When the rover (2.8 kg, up to 0.46 m/s) runs into a wall, this part must touch first. It also houses the forward range sensor. Datum: the centre line, on the plane of the nose's two horns that it bears on; heights are from the level of its fixings.

- Horns: 18 mm wide at x ±45, from height -18 to +8. Each has a rib 3 mm wide, standing 1.5 mm proud, at x ±51.5. Fixings come from behind at x ±45, height 0.
- Ahead of the plane, the camera lens reaches 10.6 mm and the tyres 8 mm. The tyres begin at x ±132.
- The camera's board is 32 mm wide and starts at height 8.5.
- The range sensor is a 33 x 24 mm board centred at height -7, with holes at x ±13, height +1. Its 6 x 4 mm lead socket is on the back, and its pins point down.

Indoor use, two a year.

The knock is 0.5 x 2.8 x 0.46² = 0.3 J, small enough for a solid-looking bar in PETG. At 13 mm deep its face stands 2.4 mm ahead of the lens and 5 mm ahead of the tyres.

It is 204 mm wide and 41 mm high, and the ends sweep back to 4.5 mm. I print it standing on its lower edge in 0.1 mm layers, so the swept front shows no steps. That needs supports in its two 17 x 11 mm openings.

The sensor sits in a 45 mm wide bay, open at top and bottom so that its pins can pass. Two 2 mm bosses hold its board, and a 9 mm hole takes the lead socket. Everything on the board stays at least 2.8 mm behind the bumper's foremost face. Above it a 33.5 mm notch clears the camera.

Keyways 1.8 mm deep slip over the horns' ribs and take sideways knocks. The two screws from behind, in brass inserts, only hold the bar on.

CAD program (build123d, mm):

```python
"""Bumper. z forward from its flat back."""

from build123d import *

FLOOR_T = 4
FLOOR_Z = 78
GAP = 0.2
LEAD_IN = 0.3
HORN_X = 45
HORN_TOP = 108
HORN_KEY_X = 51.5
BUMPER_W, BUMPER_Z, BUMPER_H, BUMPER_BACK, BUMPER_T = 204, 100, 41, -46, 13  # its face is foremost, ahead of lens and tyres
BUMPER_SCREW_L = 25
BUMPER_END_T, BUMPER_FLAT_W, BUMPER_FLAT_H = 4.5, 136, 20
BUMPER_SLOT, BUMPER_SLOT_X, SENSOR_BAY_W, SENSOR_BAY_FLOOR = (17, 11), 85.5, 45, 4
WEBCAM_W = 32
RANGER_Z = 93
RANGER_HOLES = [(-13, 8), (13, 8)]
RANGER_BOSS = 2
PILOT = {2.2: 1.9, 2.9: 2.5}
INSERT_L = {2: 3, 2.5: 4, 3: 6}
FLOOR_TOP = FLOOR_Z + FLOOR_T
BUMPER_GRIP = BUMPER_SCREW_L - INSERT_L[3]
ABOVE, BELOW = (Align.CENTER, Align.CENTER, Align.MIN), (Align.CENTER, Align.CENTER, Align.MAX)
BUMPER = Location((0, BUMPER_BACK, BUMPER_Z), (90, 0, 0))
RANGE_SENSOR = BUMPER * Pos(0, RANGER_Z - BUMPER_Z, SENSOR_BAY_FLOOR + RANGER_BOSS)


def spots(frame, points, height=0):
    return [frame * Pos(a, b, height) for a, b in points]


def sunk(places, depth):
    return [place * Pos(0, 0, -depth) for place in places]


BUMPER_SCREWS = [Location((side * HORN_X, BUMPER_BACK + BUMPER_GRIP, BUMPER_Z), (-90, 0, 0)) for side in (1, -1)]
BUMPER_INSERTS = sunk(BUMPER_SCREWS, BUMPER_GRIP)


def blind_holes(places, diameter, depth):
    """Holes with a lead-in, down from each place."""
    with Locations(*places):
        CounterSinkHole(diameter / 2, diameter / 2 + LEAD_IN, depth, counter_sink_angle=90)


def insert_holes(places, size=3, depth=None):
    blind_holes(places, size + 1, depth or INSERT_L[size] + 1.5)


def through_holes(places, diameter, depth):
    with Locations(*places):
        Hole(diameter / 2, depth)


def bosses(places, diameter, height):
    with Locations(*places):
        Cylinder(diameter / 2, height, align=BELOW)


def block(size, at, mode=Mode.ADD):
    """A box that stands on the point at."""
    with Locations(at):
        Box(*size, align=ABOVE, mode=mode)


half, flat, high = BUMPER_W / 2, BUMPER_FLAT_W / 2, BUMPER_H / 2
with BuildPart() as bumper:
    with BuildSketch(Plane.YZ):
        Polygon((-high, 0), (high, 0), (high, BUMPER_END_T - 1), (BUMPER_FLAT_H / 2, BUMPER_T), (-BUMPER_FLAT_H / 2, BUMPER_T),
                (-high, BUMPER_END_T - 1), align=None)
    extrude(amount=half, both=True)
    with BuildSketch(Plane.XZ):  # the ends sweep back
        with BuildLine():
            SagittaArc((flat, BUMPER_T), (half, BUMPER_END_T), 1)
            Polyline((half, BUMPER_END_T), (half + 1, BUMPER_END_T), (half + 1, BUMPER_T + 1), (flat, BUMPER_T + 1), (flat, BUMPER_T))
        make_face()
        mirror(about=Plane.YZ)
    extrude(amount=BUMPER_H, both=True, mode=Mode.SUBTRACT)
    fillet(bumper.edges().filter_by(Axis.Z).group_by(SortBy.DISTANCE)[-1], 0.8)
    with BuildSketch():
        with GridLocations(2 * BUMPER_SLOT_X, 0, 2, 1):
            RectangleRounded(*BUMPER_SLOT, 0.8)
        with Locations((0, HORN_TOP - BUMPER_Z)):
            Rectangle(WEBCAM_W + 1.5, BUMPER_H, align=(Align.CENTER, Align.MIN))
    extrude(amount=BUMPER_T, mode=Mode.SUBTRACT)
    block((SENSOR_BAY_W, BUMPER_H, BUMPER_T), (0, 0, SENSOR_BAY_FLOOR), Mode.SUBTRACT)
    seats = spots(BUMPER.inverse() * RANGE_SENSOR, RANGER_HOLES)
    bosses(seats, 6, RANGER_BOSS)
    blind_holes(seats, PILOT[2.2], SENSOR_BAY_FLOOR + RANGER_BOSS)
    through_holes([(0, RANGER_Z - BUMPER_Z)], 9, SENSOR_BAY_FLOOR)  # for the sensor's socket
    for side in (1, -1):  # keyways
        block((3 + 2 * GAP, HORN_TOP - FLOOR_TOP + 2 * GAP, 1.8), (side * HORN_KEY_X, (HORN_TOP + FLOOR_TOP) / 2 - BUMPER_Z, 0), Mode.SUBTRACT)
    insert_holes([BUMPER.inverse() * place for place in BUMPER_INSERTS])

result = bumper.part
```
